- One side of a small drone's landing gear: it stands on concrete and takes the landings.
- Two parallel frame tubes, 25 mm outside and 200 mm apart, pass through it 128 mm above the ground.
- A collar on each tube offers a flat face that leans 22 degrees from upright, so the skid spreads outward toward the ground. Each face has two M3 threads at the tube axis's height, 17.5 mm to each side, and backs the skid up to 21 mm above that row, measured along the slope.
- Loaded touchdown at 1 m/s: about 126 N upward at each end of the skid. It must spring back.
- A pouch hangs between the two skids.
- The aircraft flies on one battery, so grams count.
- 100 a year, in salt air.

The skid should bend and come back, which a flat plate on a slant does without any spring. Of the 126 N on a foot, 126 × sin 22° = 47 N bends the plate. At the screw row, 138 mm up the slope, the eye keeps 54 - 26 - 2 × 3.4 = 21.2 mm of width. In 2.5 mm sheet that gives 47 × 138 / (21.2 × 2.5²/6), about 295 MPa. Soft sheet alloys would stay bent, so it is 7075-T6. That yields at about 500 MPa. At the edge of a screw hole the stress is about 1.8 times as high, some 530 MPa, so a full touchdown can yield small spots there. The skid as a whole still springs back, but cracks would start at these holes: look there after hard landings.

Laser cutting gives the whole outline. Closed eyes surround the tubes, with 1 mm of play. The legs taper from 20 to 12 mm, as the bending moment falls toward the ground. The runner arches 12 mm between the ends, so the skid stands on two feet even on rough concrete. One large window removes the rest. Bare 7075 corrodes in salt air, so the skid is anodised after cutting.

The part in FreeCAD (millimetres):

```python
"""Skid."""

import FreeCAD as App
import Part
from FreeCAD import Vector
from math import cos, hypot, radians, tan

CROSS_Y, TUBE_Z = 100, 128
TUBE_D = 25
M3_CLEAR = 3.4
SKID_T = 2.5
SKID_SPLAY = 22
SKID_H = TUBE_Z / cos(radians(SKID_SPLAY))
SKID_EYE_W, SKID_EYE_R, SKID_PLAY, SKID_SCREW_Y = 54, 22.5, 1, 17.5
SKID_Y, SKID_FOOT_W, SKID_ARCH, SKID_RUNNER, SKID_BEAM = 116, 14, 12, 9, 7
SKID_LEG_TOP, SKID_LEG_BOTTOM = 20, 12
SIGNS = (-1, 1)
CORNERS = [(sx, sy) for sx in SIGNS for sy in SIGNS]


def near(edges, points, reach=0.05):
    """The upright edges that stand at the given points of the outline."""
    return [e for e in edges if any(hypot(e.CenterOfMass.x - x, e.CenterOfMass.y - y) < reach for x, y in points)]


def arched_plate(points, crown):
    """A plate bounded by a polyline and an arc that closes it through the crown."""
    points = [Vector(x, y, 0) for x, y in points]
    arch = Part.Arc(points[-1], Vector(0, crown, 0), points[0]).toShape()
    wire = Part.Wire(Part.makePolygon(points).Edges + [arch])
    return Part.Face(wire).extrude(Vector(0, 0, SKID_T))


def slot_plate(x, y, width, height, angle=0):
    """A plate with round ends, centred on x, y."""
    r = height / 2
    c = width / 2 - r
    wire = Part.Wire([
        Part.LineSegment(Vector(-c, -r, 0), Vector(c, -r, 0)).toShape(),
        Part.Arc(Vector(c, -r, 0), Vector(c + r, 0, 0), Vector(c, r, 0)).toShape(),
        Part.LineSegment(Vector(c, r, 0), Vector(-c, r, 0)).toShape(),
        Part.Arc(Vector(-c, r, 0), Vector(-c - r, 0, 0), Vector(-c, -r, 0)).toShape(),
    ])
    plate = Part.Face(wire).extrude(Vector(0, 0, SKID_T))
    plate.rotate(Vector(0, 0, 0), Vector(0, 0, 1), angle)
    plate.translate(Vector(x, y, 0))
    return plate


def make_skid():
    """The skid in the flat, the origin midway between the two tubes, which pass slantwise through its eyes."""
    knee, foot, eye = -2 * SKID_EYE_R, SKID_Y - SKID_FOOT_W, CROSS_Y + SKID_EYE_W / 2
    # the legs lean towards the tips of the eyes and end just inside them
    tip_x, tip_y = eye - 0.1 * (eye - SKID_Y), 0.1 * knee
    skid = arched_plate(
        [(-foot, -SKID_H), (-SKID_Y, -SKID_H), (-SKID_Y, knee), (-tip_x, tip_y), (-CROSS_Y, 0),
         (CROSS_Y, 0), (tip_x, tip_y), (SKID_Y, knee), (SKID_Y, -SKID_H), (foot, -SKID_H)],
        SKID_ARCH - SKID_H)
    skid = skid.makeFillet(6, near(skid.Edges, [(s * SKID_Y, -SKID_H) for s in SIGNS]))
    skid = skid.makeFillet(100, near(skid.Edges, [(s * SKID_Y, knee) for s in SIGNS]))
    eyes = [slot_plate(s * CROSS_Y, 0, SKID_EYE_W, 2 * SKID_EYE_R) for s in SIGNS]
    skid = skid.multiFuse(eyes).removeSplitter()
    skid = skid.makeFillet(6, near(skid.Edges, [(s * (CROSS_Y - SKID_EYE_W / 2), 0) for s in SIGNS]))

    low, high, sill = SKID_Y - SKID_LEG_BOTTOM, SKID_Y - SKID_LEG_TOP, SKID_RUNNER - SKID_H
    window = arched_plate(
        [(-low, sill), (-high, knee), (-CROSS_Y + 2 * SKID_EYE_R, -SKID_BEAM),
         (CROSS_Y - 2 * SKID_EYE_R, -SKID_BEAM), (high, knee), (low, sill)],
        sill + SKID_ARCH)
    window = window.makeFillet(6, near(window.Edges, [(s * low, sill) for s in SIGNS]))
    window = window.makeFillet(30, near(window.Edges, [(s * x, y) for s in SIGNS for x, y in ((high, knee), (CROSS_Y - 2 * SKID_EYE_R, -SKID_BEAM))]))
    skid = skid.cut(window)

    drop = SKID_T * tan(radians(SKID_SPLAY))
    for s in SIGNS:
        skid = skid.cut(slot_plate(s * CROSS_Y, -drop / 2, TUBE_D / cos(radians(SKID_SPLAY)) + drop + SKID_PLAY, TUBE_D + SKID_PLAY, 90))
    for sy, s in CORNERS:
        skid = skid.cut(Part.makeCylinder(M3_CLEAR / 2, SKID_T, Vector(sy * CROSS_Y + s * SKID_SCREW_Y, 0, 0)))
    return skid


result = make_skid()
Part.show(result)
```
